Grippers, cameras and wrist sensors plug in on top of a robot's forearm. Their three sockets need a carrier that can be wired on the bench and then closes the forearm.

Datum: the middle of the recess in the forearm, x along it and y across.

- Recess: 53 x 55 mm, corner radius 3.5 mm. Its floor is level, but the forearm's top falls toward +y, so it is 2.3 mm deep at y = -27.5 mm and 1.1 mm at y = 27.5 mm. Nothing but sockets and screw heads should stand above it.
- Four M4 threads at x = ±21, y = ±22 mm.
- Opening beneath: x = ±20 mm, y from -21 to 22 mm, corner radius 10 mm.
- A gasket under the carrier is 0.8 mm thick when tightened.
- Sockets, each with a nut behind, 14 mm across flats on M12 and 10 mm on M8: tool (M12 shank, 19 mm cap), camera (M12, 24 mm cap), sensor (M8, 13 mm cap). The caps are turned by hand.
- Coolant splashes, IP67.
- Quantity: 400 a year.

Three caps and four screw heads have to share 53 x 55 mm, so the layout comes first. The camera's 24 mm cap and the tool's 19 mm cap sit side by side, 23 mm apart, with 1.5 mm between them. The sensor's small cap goes in front of the camera's, 21 mm away, which leaves 2.5 mm. The nearest screw head, 7 mm wide, is 1.5 mm from the camera's cap, and every nut stays inside the opening.

A flat plate is enough. It is laser cut from 1.52 mm DC01 sheet, tumbled and painted. With the gasket it is 2.32 mm high, which is too much for a recess of the brief's depth: at the edge toward +y it would stand 1.2 mm above the forearm. So the forearm's designer is asked to set the recess 1.4 mm deeper, together with its four threads, their bosses and the thick roof under it. That alone would leave only 1 mm of wall between the recess's edge toward -x and the forearm's hollow inside, so the roof is also to reach 4 mm further that way. The plate is drawn for this deeper recess, and lies 0.2 mm below the surface at the edge toward +y; 2 mm sheet would still stand proud.

It measures 52 x 54 mm, half a millimetre short of the recess on each side for paint and tolerance. The socket holes are 12.3 and 8.3 mm, and each socket seals with its own face. The screw holes are 4.5 mm.

The model, in build123d, seats the plate in the deeper recess:

```python
"""Tool plate. The origin is the wrist's centre; the middle of the recess's floor is at x = -143, y = 13, z = 44.6."""

import math
from typing import NamedTuple
from build123d import *

GASKET = 0.8
PITCH = {3: 0.5, 4: 0.7, 5: 0.8, 6: 1, 8: 1.25, 10: 1.5}
CLEARANCE = {3: 3.4, 4: 4.5, 5: 5.5, 6: 6.6, 8: 9, 10: 11, 12: 13.5}
FINE_CLEARANCE = {3: 3.2}  # ISO 273
COUNTERBORE = {3: 6, 4: 8, 5: 10, 6: 11, 8: 15, 10: 18, 12: 20}


def polar(r, angle, about=(0, 0)):
    return about[0] + r * math.cos(math.radians(angle)), about[1] + r * math.sin(math.radians(angle))


def grid(us, vs, about=(0, 0)):
    return [(about[0] + u, about[1] + v) for u in us for v in vs]


class Bolts(NamedTuple):
    """Like screws along an axis: their heads bear at seat, and their threads begin at face."""
    m: int
    length: float
    axis: str
    points: list
    seat: float
    face: float
    standard: str = "ISO4762"
    narrow: float = 0  # a counterbore under the usual size, over a hole of the fine series

    @property
    def clearance(self):
        return (FINE_CLEARANCE if self.narrow else CLEARANCE)[self.m]

    @property
    def counterbore(self):
        return self.narrow or COUNTERBORE[self.m]

    @property
    def way(self):
        return 1 if self.face > self.seat else -1

    @property
    def thread_end(self):
        return self.seat + self.way * (self.length + 2 * PITCH[self.m])

    @property
    def drill_end(self):
        return self.thread_end + self.way * 2 * PITCH[self.m]


SHEET = 1.52
TOOL_PLATE = ((-169, -117), (-14, 40))
TOOL_SEAT_Z = 44.6  # 1.4 deeper than in the brief, so that the plate lies below the forearm's surface
TOOL_PLATE_Z = TOOL_SEAT_Z + GASKET + SHEET
TOOL_PLATE_SCREWS = Bolts(4, 8, "z", grid((-164, -122), (-9, 35)), TOOL_PLATE_Z, TOOL_SEAT_Z)
TOOL_SOCKETS = {"tool": ((-151, 1), 19, 12), "camera": ((-151, 24), 24, 12), "sensor": ((-130, 24), 13, 8)}  # place, cap, body
ADD = Mode.ADD
CUT = Mode.SUBTRACT


def station(axis, at):
    """The sketch plane across an axis: (y, z) across x, (x, z) across y, (x, y) across z."""
    return {"x": Plane.YZ.offset(at), "y": Plane.XZ.offset(-at), "z": Plane.XY.offset(at)}[axis]


def point(axis, p, at):
    return station(axis, at).from_local_coords(tuple(p))


def along(axis, way=1):
    return point(axis, (0, 0), way)


def facing(axis, p, at, way=1, turn=0):
    """The place of a part whose own z runs along an axis."""
    return Plane(point(axis, p, at), x_dir=point(axis, polar(1, turn), 0), z_dir=along(axis, way)).location


def rods(axis, points, d, a, b, mode=ADD):
    add([Solid.make_cylinder(d / 2, abs(b - a), Plane(facing(axis, p, min(a, b), 1, 7))) for p in points], mode=mode, clean=False)


def bores(axis, points, d, a, b):
    rods(axis, points, d, a, b, CUT)


def slab(axis, sketch, a, b, mode=ADD, taper=0):
    face = (station(axis, a) * sketch).face()
    way = along(axis, math.copysign(1, b - a))
    extrude(face if face.normal_at().dot(way) > 0 else -face, amount=abs(b - a), dir=way, taper=taper, mode=mode, clean=False)


def rounded(corners):
    """A closed outline through (u, v) or (u, v, corner radius)."""
    with BuildSketch() as outline:
        with BuildLine():
            Polyline(*(c[:2] for c in corners), close=True)
        make_face()
        for u, v, r in (c for c in corners if len(c) > 2 and c[2]):
            fillet(outline.vertices().sort_by_distance((u, v, 0))[0], r)
    return outline.sketch


def window(u, v, r=0):
    return rounded([(u[0], v[0], r), (u[1], v[0], r), (u[1], v[1], r), (u[0], v[1], r)])


def stepped(axis, points, profile):
    """Holes through (diameter, place along the axis)."""
    corners = [(0, profile[0][1]), *profile, (0, profile[-1][1])]
    hole = Solid.revolve(Face(Wire.make_polygon([(d / 2, 0, at) for d, at in corners])), 360, Axis.Z)
    return [facing(axis, p, 0, 1, 7) * hole for p in points]


def cleared(*sets, sunk=0):
    """Clearance holes, with counterbores of that depth."""
    holes = []
    for b in sets:
        d, head = b.clearance, b.counterbore
        mouth = [(head, b.seat - b.way * sunk), (head, b.seat), (d, b.seat)] if sunk else [(d, b.seat - b.way * 0.01)]
        holes += stepped(b.axis, b.points, [*mouth, (d, b.face + b.way * 0.01)])
    add(holes, mode=CUT, clean=False)


with BuildPart() as part:
    slab("z", window(*TOOL_PLATE, 3), TOOL_PLATE_Z - SHEET, TOOL_PLATE_Z)
    cleared(TOOL_PLATE_SCREWS)
    for at, _, body in TOOL_SOCKETS.values():
        bores("z", [at], body + 0.3, TOOL_SEAT_Z, TOOL_PLATE_Z)

result = part.part
```
